Needed: the block at the motor end of a ball-screw rail, which locates the screw. Datums are the screw's axis and the motor face.
- Bed seat 35.5 below the axis, 124.2 wide; M6 threads 51 to each side, 21 and 94 from the motor face.
- Two angular contact bearings, 15 × 32 × 9, at the inner face, 110 from the motor face. A cap clamps them with four M4 on a 22 radius.
- A lock nut, Ø25, is tightened behind them before the block goes on.
- Shaft coupling Ø40, ending 43 inside the motor face. Its clamp screw, 33 inside and 14 above the axis, is tightened from the side.
- Motor plate: Ø47.96 spigot entering 3, four M5 on a 29 radius.
- The cover lies 36 above the axis over the middle 90 and 33 above beside that; four M4, 29 to each side, 12 and 96 from the motor face.
- Axial load 2 kN from the screw; 4.7 kN when the carriage overruns and its two Ø25 buffers strike the inner face, 50 to each side and 16 above the axis.
- 300 a year.

Motor, coupling and bearings must share one axis, so a single block holds all three. At 300 a year it is milled from 6061.

From the motor face come a Ø48 seat, 4 deep, for the spigot, and a Ø44 bore, 86 deep, with 2 mm round the coupling. From the inner face comes the Ø32 bearing seat. It is 17.6 deep for 18 mm of bearings, so the cap clamps them and not the block. Between them a Ø27 land backs the outer rings and still lets the Ø25 lock nut pass, so the block can slide on over a tightened nut.

The block is 124 wide in its 124.2 seat and can be lined up. Four M6, sunk 26 into the shoulders, hold it: at about 12 kN each and 0.12 friction they resist 5.8 kN, above the 4.7 kN overrun. A 10 mm side hole lets a key reach the clamp screw. The top is stepped to follow the cover.

The model, in build123d:

```python
"""Drive block, drawn in its place on the rail: z points up, the screw's axis runs along y at x = 0, z = 50, and the motor face lies at y = -550."""

from dataclasses import dataclass
from math import cos, radians, sin
from build123d import *

PITCH = {2.5: 0.45, 3: 0.5, 4: 0.7, 5: 0.8, 6: 1, 8: 1.25, 10: 1.5}  # ISO 261 coarse
CLEAR = {3: 3.4, 4: 4.5, 5: 5.5, 6: 6.6, 8: 9, 10: 11}  # ISO 273 medium
SINK = {3: 6, 4: 8, 5: 9.5, 6: 11, 8: 14, 10: 17.5}  # counterbores for ISO 4762
DOWEL_SLOT = 1  # where a pilot or a first dowel locates a piece, the dowel that clocks it stands in a slot, so much longer than wide
LEAD_IN = 0.5


@dataclass(frozen=True)
class Holes:
    """Like holes that enter a face at its spots. sink is a counterbore: diameter and depth."""

    face: Plane
    spots: list
    d: float
    depth: float
    kind: str = "drilled"
    through: bool = False
    sink: tuple = None
    fine: float = None
    pointed: bool = False
    slotted: bool = False

    pitch = property(lambda h: h.fine or PITCH[h.d])
    core = property(lambda h: round({"tapped": h.d - (h.fine or PITCH.get(h.d, 0)) + 0.01, "reamed": h.d - 0.2}.get(h.kind, h.d), 1))
    run_out = property(lambda h: 0 if h.through or h.kind == "drilled" else 1.6 * h.pitch if h.kind == "tapped" else 0.7)


BED_Y = (-550, 775)
BED_FLOOR = (4, 16)
COVER_TOP = 89
COVER_SHOULDER = 86
COVER_CROWN = 92
COVER_T = 3
END_PLATE_T = 10
SCREW_Z = 50
JOURNAL = 15
SCREW_BEARING = (JOURNAL, 32, 9)  # 7002
BLOCK_W = 124
DRIVE_BLOCK_Y = (BED_Y[0], -440)
BLOCK_TOP = COVER_TOP - COVER_T
BLOCK_CROWN, BLOCK_SHOULDER = COVER_CROWN - 4, COVER_SHOULDER - COVER_T - 1  # the blocks follow the cover
BLOCK_Z = BED_FLOOR[1] - 1.5
BLOCK_SINK = 30
BLOCK_SCREW_X = 51
DRIVE_SCREWS_Y = (-529, -456)
COVER_SCREW_X = 29
DRIVE_COVER_Y = (-538, -454)
COUPLING_Y = -557
COUPLING_BORE = 44
COUPLING_ROOM = 86
KEY_WINDOW = 10
CLAMP_SCREWS = [(14, 10), (14, 40)]
BEARING_CAP_BOLT_R = 22
BEARING_LAND = 27
BEARING_PROUD = 0.4  # the fixed pair stands out of its seat, so that the cap clamps it
MOTOR_PLATE_BOLT_R = 29
MOTOR_SPIGOT = (48, END_PLATE_T + 3)
DOWN = (Align.CENTER, Align.CENTER, Align.MAX)


def polar(r, angles):
    return [(r * cos(radians(a)), r * sin(radians(a))) for a in angles]


def spaced(count):
    """Even angles that straddle the x axis."""
    return [(k + 0.5) * 360 / count for k in range(count)]


def both_sides(x, ys):
    return [(side * x, y) for side in (-1, 1) for y in ys]


def facing(way, at):
    """A face that looks along an axis. Its own x and y are the two other coordinates; the first is negated on -z, +y and -x."""
    axis, sign = "xyz".index(way[1]), int(way[0] + "1")
    normal = Vector(*(float(k == axis) for k in range(3)))
    return Plane(normal * at, [(0, sign, 0), (-sign, 0, 0), (sign, 0, 0)][axis], normal * sign)


def tapped(face, spots, d, grip):
    """Blind threads for screws that enter by grip."""
    return Holes(face, spots, d, round(grip + 1.5 * PITCH[d] + 0.1, 1), "tapped")


def sunk(face, spots, d, depth, sink):
    """Counterbored clearance holes."""
    return Holes(face, spots, CLEAR[d], depth, through=True, sink=(SINK[d], sink))


def dowel_slot(spots, d):
    """The last hole, drawn out along its line to the other one, or to the pilot on the axis."""
    locating, clocking = map(Vector, [(0, 0), *spots][-2:])
    with BuildSketch() as slot:
        SlotCenterPoint(clocking, clocking + (clocking - locating).normalized() * DOWEL_SLOT / 2, d)
    return slot.face()


def drill(groups):
    for h in groups:
        with Locations(h.face), Locations(*h.spots):
            Hole(h.d / 2, h.depth)
            if h.run_out:
                Hole(h.core / 2, h.depth + h.run_out)
            if h.sink:
                Hole(h.sink[0] / 2, h.sink[1])
            if h.pointed:
                with Locations((0, 0, -h.depth)):
                    Cone(0, h.d / 2, 0.3 * h.d, align=DOWN, mode=Mode.SUBTRACT)
        if h.slotted:
            extrude(h.face * dowel_slot(h.spots, h.d), h.depth, -h.face.z_dir, mode=Mode.SUBTRACT)


def block(xs, ys, zs, mode=Mode.ADD):
    with Locations((xs[0], ys[0], zs[0])):
        Box(xs[1] - xs[0], ys[1] - ys[0], zs[1] - zs[0], align=Align.MIN, mode=mode)


def span(width, middle=0):
    return middle - width / 2, middle + width / 2


def motor_plate_spots():
    return [(x, SCREW_Z + z) for x, z in polar(MOTOR_PLATE_BOLT_R, spaced(4))]


def block_holes(screws_y, cover_y):
    top = facing("+z", BLOCK_TOP)
    return [sunk(top, both_sides(BLOCK_SCREW_X, screws_y), 6, BLOCK_TOP - BLOCK_Z, BLOCK_SINK), tapped(top, both_sides(COVER_SCREW_X, cover_y), 4, 7)]


def drive_block_holes():
    """A key reaches the coupling's clamp screw through the rail's side slot, with the cover on."""
    inner = facing("+y", DRIVE_BLOCK_Y[1])
    return [*block_holes(DRIVE_SCREWS_Y, DRIVE_COVER_Y),
            Holes(facing("+x", BLOCK_W / 2), [(COUPLING_Y + CLAMP_SCREWS[1][1], SCREW_Z + CLAMP_SCREWS[1][0])], KEY_WINDOW, BLOCK_W / 2 - 10, through=True),
            tapped(inner, [(x, SCREW_Z + z) for x, z in polar(BEARING_CAP_BOLT_R, spaced(4))], 4, 6),
            tapped(facing("-y", DRIVE_BLOCK_Y[0]), motor_plate_spots(), 5, 11.5)]


SEAT_DEPTH, SPIGOT_SEAT = 2 * SCREW_BEARING[2] - BEARING_PROUD, MOTOR_SPIGOT[1] - END_PLATE_T + 1


def bearing_seat(face):
    r = SCREW_BEARING[1] / 2
    with Locations(face), Locations((0, SCREW_Z)):
        CounterSinkHole(r, r + LEAD_IN, SEAT_DEPTH, 90)


def block_body(ys):
    block(span(BLOCK_W), ys, (BLOCK_Z, BLOCK_SHOULDER))
    block(span(BLOCK_CROWN), ys, (BLOCK_SHOULDER, BLOCK_TOP))


with BuildPart() as housing:
    block_body(DRIVE_BLOCK_Y)
    with Locations(facing("-y", DRIVE_BLOCK_Y[0])), Locations((0, SCREW_Z)):
        CounterBoreHole(BEARING_LAND / 2, COUPLING_BORE / 2, COUPLING_ROOM)
        CounterSinkHole(MOTOR_SPIGOT[0] / 2, MOTOR_SPIGOT[0] / 2 + LEAD_IN, SPIGOT_SEAT, 90)
    bearing_seat(facing("+y", DRIVE_BLOCK_Y[1]))
    drill(drive_block_holes())

result = housing.part
```
